- Bottom of a toy loader's scoop. It should gather balls of 12 to 20 mm and small blocks from a table, and carry 15 g.
- Positions from the lift axis with the scoop level: y rearward, z up.
- Two arms, inner faces 77 mm apart, each 3 thick. Their slots, 3.3 x 3.3, are centred at y = -96.5 and -84, z = -68.2.
- Behind it a tie bar begins at y = -79.5.
- In use the scoop dips 5°, and the table is then 79.5 below the axis. The lip should come close to it without touching.
- Push on the front edge: 1.5 N, rearward.
- One per product, 2,000 a year, indoors.

The lip must run close to the table over the full width, so this is one flat plate, laser-cut from 3 mm acrylic and 76.7 mm wide between the arms.

Its tips are at y = -105. With the 5 degree dip that brings them to 0.9 mm above the table. Seven teeth at 11.6 mm pitch, their tips rounded to 2 mm, leave gaps of under 10 mm, too narrow for a 12 mm ball. The roots are at y = -99, just ahead of the front slots, and the outermost teeth are trimmed to the plate's width.

Two 3 mm tabs a side take the push: 1.5 N on even one tab of 3 x 3 mm is 0.17 MPa. The rear edge is at y = -82.5, 3 mm clear of the bar.

The laser leaves the front edge square. With the scoop dipped, its top would stand 3.9 mm above the table: balls might roll over it, but blocks would be pushed along. So the teeth get a bevel on top, milled after cutting: from the full 3 mm at the roots to 0.5 mm at the tips, over 6 mm. That lowers the step to 1.4 mm, and the push of 1.5 N on the flat of even one tip, 1.7 x 0.5 mm, is 1.8 MPa. A block whose lower edge is sharp, or rounded by less than 1.4 mm, will still be pushed, as the lip has to stay off the table. Rounder blocks are pushed too while they lie loose: at a friction of 0.3 the table holds one with 0.15 of its weight, and lifting its front up the bevel, 28° steep with the dip, takes 0.5. Like loose balls, they can climb only once a wall or other pieces hold them. So the bevel helps, but gathering balls and blocks from the open table remains missed. No lip that stays off the table cures that; whether the loader may gather against a wall only is for the lead engineer to decide.

The part in FreeCAD (millimetres):

```python
"""Scoop floor. Its underside is on z = 0, 69.7 below the lift axis; y is measured from that axis."""

import FreeCAD as App
import Part
from FreeCAD import Vector

T = 3
PLAY = 0.3  # of a tab in its slot and of the plate between the arms
LEAD_IN = 0.4  # chamfer of the tabs
SCOOP_PILLARS = (35, 30, 12)
SCOOP_WIDE = sum(SCOOP_PILLARS)
BLADE_TABS, BLADE_TAB = (-96.5, -84), 3
BLADE_REAR = BLADE_TABS[1] + BLADE_TAB / 2
TEETH, TOOTH_PITCH = 7, 11.6
TOOTH_TIP, TOOTH_ROOT = -105, -99
TOOTH_NOSE, TOOTH_GAP = 4.4, 2.4  # widths at the tip and between the roots
TOOTH_EDGE = 0.5  # thickness that the bevel leaves at the tip


def upright_edges(shape):
    """The edges through the thickness of a plate."""
    return [e for e in shape.Edges if abs(e.CenterOfMass.z - T / 2) < 0.01]


def cross_plate(wide, start, end, tabs, length):
    """A plate between two cheeks, with its tabs."""
    shape = Part.makeBox(wide - PLAY, end - start, T, Vector(-(wide - PLAY) / 2, start, 0))
    strips = []
    for tab in tabs:
        strip = Part.makeBox(wide + 2 * T, length, T, Vector(-wide / 2 - T, tab - length / 2, 0))
        strips.append(strip.makeChamfer(LEAD_IN, upright_edges(strip)))
    return shape.multiFuse(strips).removeSplitter()


root, nose = (TOOTH_PITCH - TOOTH_GAP) / 2, TOOTH_NOSE / 2
corners = [(-root, TOOTH_ROOT), (-nose, TOOTH_TIP), (nose, TOOTH_TIP), (root, TOOTH_ROOT)]
profile = Part.makePolygon([Vector(x, y, 0) for x, y in corners + corners[:1]])
tooth = Part.Face(profile).extrude(Vector(0, 0, T))
tooth = tooth.makeFillet(2, [e for e in upright_edges(tooth) if abs(e.CenterOfMass.y - TOOTH_TIP) < 0.01])

# the outer teeth end flush with the sides of the plate
teeth = Part.makeCompound(
    [tooth.translated(Vector((i - (TEETH - 1) / 2) * TOOTH_PITCH, 0, 0)) for i in range(TEETH)]
)
teeth = teeth.common(
    Part.makeBox(
        SCOOP_WIDE - PLAY,
        TOOTH_ROOT - TOOTH_TIP + 2,
        T,
        Vector(-(SCOOP_WIDE - PLAY) / 2, TOOTH_TIP - 1, 0),
    )
)

plate = cross_plate(SCOOP_WIDE, TOOTH_ROOT, BLADE_REAR, BLADE_TABS, BLADE_TAB)
plate = plate.multiFuse(teeth.Solids).removeSplitter()

# bevel on top of the teeth, milled after cutting
side = -SCOOP_WIDE / 2
bevel = Part.makePolygon([
    Vector(side, TOOTH_ROOT, T),
    Vector(side, TOOTH_TIP, T),
    Vector(side, TOOTH_TIP, TOOTH_EDGE),
    Vector(side, TOOTH_ROOT, T),
])
plate = plate.cut(Part.Face(bevel).extrude(Vector(SCOOP_WIDE, 0, 0)))

result = plate.removeSplitter()
Part.show(result)
```
